A cleaning boat's deck box has an open well for a litter basket. This wall parts the well from the dry port ear, where cables run.

Datum: x forward, y to port, z up.

- Well face at y = 279.
- Front edge meets a bulkhead at x = 25.
- Lower edge follows the floor at z = 340. The aft edge follows the folded transom through (-520, 340), (-540, 468) and (-498, 519), whose bends are 3.5 mm outside.
- A thin deck is bonded on at z = 519. The transom's own deck flange ends at x = -480.
- Two basket guides are held by M6 screws from the well side, at x = -433 and 6, z = 362 and 465. No water may follow the threads.
- A rest on the deck at x = -385, y = 294 brings down up to 120 N from the full basket.
- Splash, sun, frost; hands reach in.
- 100 a year.

The wall has to be tight, light and weldable to its neighbours, so I cut it from 1.5 mm 5052 sheet and fold it once. At this number a laser and a brake need no tooling.

The outline repeats the floor and transom, with 3.5 mm corners that match their bends, so the weld follows one continuous edge.

The top folds 20 mm to port. That flange gives the deck its bond face, stiffens the long edge and lies under most of the basket's rest. It starts at x = -478, clear of the transom's flange, with a 2 mm relief slot that lets the bend end cleanly. The slot reaches 5.5 mm down from the deck and would let splash from the well into the ear, so it must be welded shut along with the transom's seam before the deck goes on.

The four guide screws get 8.75 mm holes for blind clinching nuts. These are closed at the back, so the ear stays dry, and nobody has to hold a nut inside it. The cut edges are broken on the router because hands reach past them.

The model, in FreeCAD:

```python
"""Port well wall."""

import math

import FreeCAD as App
import Part
from FreeCAD import Vector

THIN, THIN_BEND = 1.5, 2  # panels: thickness, inner bend radius
DECK_T = 1
BLIND_HOLE = {4: 6.35, 6: 8.75}
DECK_Z = 520
FLOOR_Z = 340
RIM_Z = DECK_Z - DECK_T
STERN_TOP_X, STERN_X, STERN_KNUCKLE_Z, STERN_RAKE = -498, -540, 468, 9
FLANGE, RELIEF = 20, 2
WELL_HALF, BULKHEAD_X = 279, 25
EAR_TOP_X = -480
BASKET_LID_X = (-452, 77)
GUIDE_X = (BASKET_LID_X[0], BULKHEAD_X)
GUIDE_SCREW_AT = 19
GUIDE_SCREWS_Z = (362, 465)


def tan(degrees):
    return math.tan(math.radians(degrees))


def span(pair):
    return pair[1] - pair[0]


def outline(points, radii=()):
    """A polygon whose first corners are rounded by radii."""
    corners = []
    for i, point in enumerate(points):
        radius = radii[i] if i < len(radii) else 0
        if not radius:
            corners.append([point])
            continue
        a = (points[i - 1] - point).normalize()
        b = (points[(i + 1) % len(points)] - point).normalize()
        half = a.getAngle(b) / 2
        reach = radius / math.tan(half)
        middle = point + (a + b).normalize() * (radius / math.sin(half) - radius)
        corners.append([point + a * reach, middle, point + b * reach])
    edges = []
    for corner, following in zip(corners, corners[1:] + corners[:1]):
        if len(corner) == 3:
            edges.append(Part.Arc(*corner).toShape())
        edges.append(Part.LineSegment(corner[-1], following[0]).toShape())
    return Part.Face(Part.Wire(edges))


BEND_OUT = THIN + THIN_BEND
STERN_TOP, STERN_KNUCKLE = (STERN_TOP_X, RIM_Z), (STERN_X, STERN_KNUCKLE_Z)
GUIDE_NUTS = [(x, z) for x in (GUIDE_X[0] + GUIDE_SCREW_AT, GUIDE_X[1] - GUIDE_SCREW_AT) for z in GUIDE_SCREWS_Z]


def stern_foot(z):
    return STERN_X + (STERN_KNUCKLE_Z - z) * tan(STERN_RAKE), z


def flanged_wall(points, radii, y, toward, flange_x):
    """An upright panel with its outer face at y, and a top flange that points toward +y or -y."""
    bend_z = RIM_Z - BEND_OUT
    through = Vector(0, toward * THIN, 0)
    panel = outline([Vector(x, y, z) for x, z in points], radii).extrude(through)

    # room for the flange, with a round-ended relief slot beside it
    start, end = flange_x
    slot_z = bend_z - RELIEF + RELIEF / 2
    low = Vector(start - RELIEF, y, slot_z)
    high = Vector(start, y, slot_z)
    arc = Part.Arc(low, Vector(start - RELIEF / 2, y, slot_z - RELIEF / 2), high).toShape()
    rest = Part.makePolygon([
        high,
        Vector(start, y, bend_z),
        Vector(end, y, bend_z),
        Vector(end, y, DECK_Z),
        Vector(start - RELIEF, y, DECK_Z),
        low,
    ])
    room = Part.Face(Part.Wire([arc] + rest.Edges)).extrude(through)

    inner, tip = y + toward * THIN, y + toward * FLANGE
    section = [
        (tip, RIM_Z),
        (y, RIM_Z),
        (y, bend_z - 1),
        (inner, bend_z - 1),
        (inner, RIM_Z - THIN),
        (tip, RIM_Z - THIN),
    ]
    profile = outline([Vector(start, v, z) for v, z in section], [0, BEND_OUT, 0, 0, THIN_BEND])
    flange = profile.extrude(Vector(span(flange_x), 0, 0))
    return panel.cut(room).fuse(flange).removeSplitter()


shape = [STERN_TOP, STERN_KNUCKLE, stern_foot(FLOOR_Z), (BULKHEAD_X, FLOOR_Z), (BULKHEAD_X, RIM_Z)]
blank = flanged_wall(shape, 3 * [BEND_OUT], WELL_HALF, 1, (EAR_TOP_X + RELIEF, BULKHEAD_X))
holes = [
    Part.makeCylinder(BLIND_HOLE[6] / 2, THIN + 2, Vector(x, WELL_HALF - 1, z), Vector(0, 1, 0))
    for x, z in GUIDE_NUTS
]
wall = blank.cut(holes)

result = wall
Part.show(result)
```
